The units and tens of a micropipette's counter are to be shown by one and the same wheel, so we need 40,000 a year for 20,000 instruments. It turns on an 8.92 mm sleeve, stacked at 5 mm pitch, and carries ten numerals; 9.6 mm behind the axis are pinions that leave it 8.0 mm of radius. Measured from the wheel's underside, the pinion that drives it has 8 teeth (module 0.686, shift +0.35) at 4.05 to 4.85 mm, while the pinion it drives has eight leaves, 0.6 mm wide and 2.42 mm in reach, alternately up to 0.75 and 1.8 mm high, and must make a quarter turn between 9 and 0 and stay locked otherwise; loads are a few newton-millimetres, and the counter is autoclaved at 121 °C.

Using one wheel in both places saves a mould; on the tens wheel the carry simply idles. It is a precision moulding in PEI, which keeps its shape in the autoclave.

The upper gear has 20 teeth. A quarter turn of an 8-tooth pinion moves it two teeth, which is 36° or one numeral.

The lowest 0.9 mm holds the carry: two teeth, between gaps 13.5° apart, that push the next pinion round by two leaves. They sit 18° from a numeral's line, halfway from 9 to 0. Above them the drum is 15.8 mm across and 3 mm high. Its rim carries the numerals and also locks the pinion, because two long leaves ride on it. A notch 1.2 mm up into the rim lets the long leaf between them through.

A boss 11.1 mm across runs the full 5 mm. It sets the stacking pitch, keeps the gear 0.2 mm clear of the wheel above and lets the wheels rub only near the axis. The bore has at least 0.065 mm of play a side.

CAD program (CadQuery, mm):

```python
"""Digit wheel."""

from math import acos, cos, degrees, pi, radians, sin, sqrt, tan
import cadquery as cq

DRAFT = 0.009  # slope of long cores, half a degree
PLAY = 0.15  # a side, between mouldings
RUN = 0.04  # a side, in the counter's bearings
FLOOR_BEARING = 9
WHEEL_R, WHEEL_PITCH = 7.9, 5
CARRY_H, DRUM_H, GEAR_H = 0.9, 3, 0.9
DRUM_TOP = CARRY_H + DRUM_H
WHEEL_TEETH = 20
PINION_TEETH = 8
SHIFT = 0.35
BACKLASH = 0.08
LEAF_W = 0.6
NOTCH_H = 1.2
DRUM_CARRY = (WHEEL_R, PINION_TEETH, 13.5, 0.76)  # rim, leaves that it drives, degrees from gap to gap, half a gap's mouth
AXLE_Y = 9.6
SLEEVE_R = FLOOR_BEARING / 2 - RUN
WHEEL_BORE = SLEEVE_R + 0.065


def polar(r, angle):
    return r * cos(radians(angle)), r * sin(radians(angle))


def gear(teeth, mate, height):
    """Involute teeth of 20 degrees between the counter's two axes, shifted toward the wheel; a wheel has a gap on the x axis, a pinion a tooth."""
    module, shift = 2 * AXLE_Y / (teeth + mate), SHIFT if teeth < mate else -SHIFT
    pitch = module * teeth / 2
    root, base, tip = pitch + module * (shift - 1.15), pitch * cos(radians(20)), pitch + module * (shift + 0.9)
    thickness = module * (pi / 2 + 2 * shift * tan(radians(20))) - BACKLASH / 2
    involute = lambda r: tan(acos(base / r)) - acos(base / r)
    half = lambda r: degrees(thickness / (2 * pitch) + involute(pitch) - involute(max(r, base)))
    left, right = ([polar(r, side * half(r)) for r in (root - 0.2, base, (base + tip) / 2, tip)] for side in (1, -1))
    tooth = (
        cq.Workplane("XY")
        .moveTo(*right[0])
        .lineTo(*right[1])
        .threePointArc(right[2], right[3])
        .threePointArc((tip, 0), left[3])
        .threePointArc(left[2], left[1])
        .lineTo(*left[0])
        .close()
        .extrude(height)
        .val()
    )
    ring = (
        cq.Workplane("XY")
        .polarArray(0, 0 if teeth < mate else 180 / teeth, 360, teeth)
        .eachpoint(lambda loc: tooth.moved(loc), True)
    )
    return cq.Workplane("XY").circle(root).extrude(height).union(ring)


def leaf_tip(rim, count):
    """How far leaves reach if the two beside the middle one ride on a rim."""
    along, across = polar(AXLE_Y, 360 / count)
    return along - sqrt((rim + LEAF_W / 2 + RUN) ** 2 - across ** 2) + LEAF_W / 2


def carry(rim, count, pitch, mouth, teeth_h, rim_h):
    """The driving half of a carry, on the x axis: two teeth under a rim, and between them a notch for the long leaf."""
    floor, width = AXLE_Y - leaf_tip(rim, count) - PLAY, LEAF_W / 2 + 0.1
    side = [(floor, width), (rim - 0.4, width), (rim + 0.1, mouth)]
    gap = (
        cq.Workplane("XY")
        .polyline([(x, -y) for x, y in side] + side[::-1])
        .close()
        .extrude(teeth_h + NOTCH_H)
    )
    sector = (
        cq.Workplane("XY")
        .polyline([(0, 0), polar(2 * rim, -pitch), polar(2 * rim, pitch)])
        .close()
        .extrude(teeth_h)
    )
    return (
        cq.Workplane("XY")
        .circle(rim - 0.02)
        .extrude(teeth_h)
        .intersect(sector)
        .cut(gap.rotate((0, 0, 0), (0, 0, 1), -pitch))
        .cut(gap.rotate((0, 0, 0), (0, 0, 1), pitch))
        .union(cq.Workplane("XY").circle(floor + 0.05).extrude(teeth_h))
        .union(cq.Workplane(obj=cq.Solid.makeCone(rim, rim - DRAFT * rim_h, rim_h, cq.Vector(0, 0, teeth_h))))
        .cut(gap)
    )


def digit_drum():
    """Its carry lies in the middle of the step from 0 to 9."""
    return carry(*DRUM_CARRY, CARRY_H, DRUM_H).rotate((0, 0, 0), (0, 0, 1), 90 + 360 / WHEEL_TEETH)


wheel = (
    digit_drum()
    .union(gear(WHEEL_TEETH, PINION_TEETH, GEAR_H).translate((0, 0, DRUM_TOP)))
    .union(cq.Workplane("XY").circle(SLEEVE_R + 1.1).extrude(WHEEL_PITCH))  # thrust boss
    .cut(cq.Workplane(obj=cq.Solid.makeCone(WHEEL_BORE + 0.05, WHEEL_BORE, WHEEL_PITCH)))
)

result = wheel
```
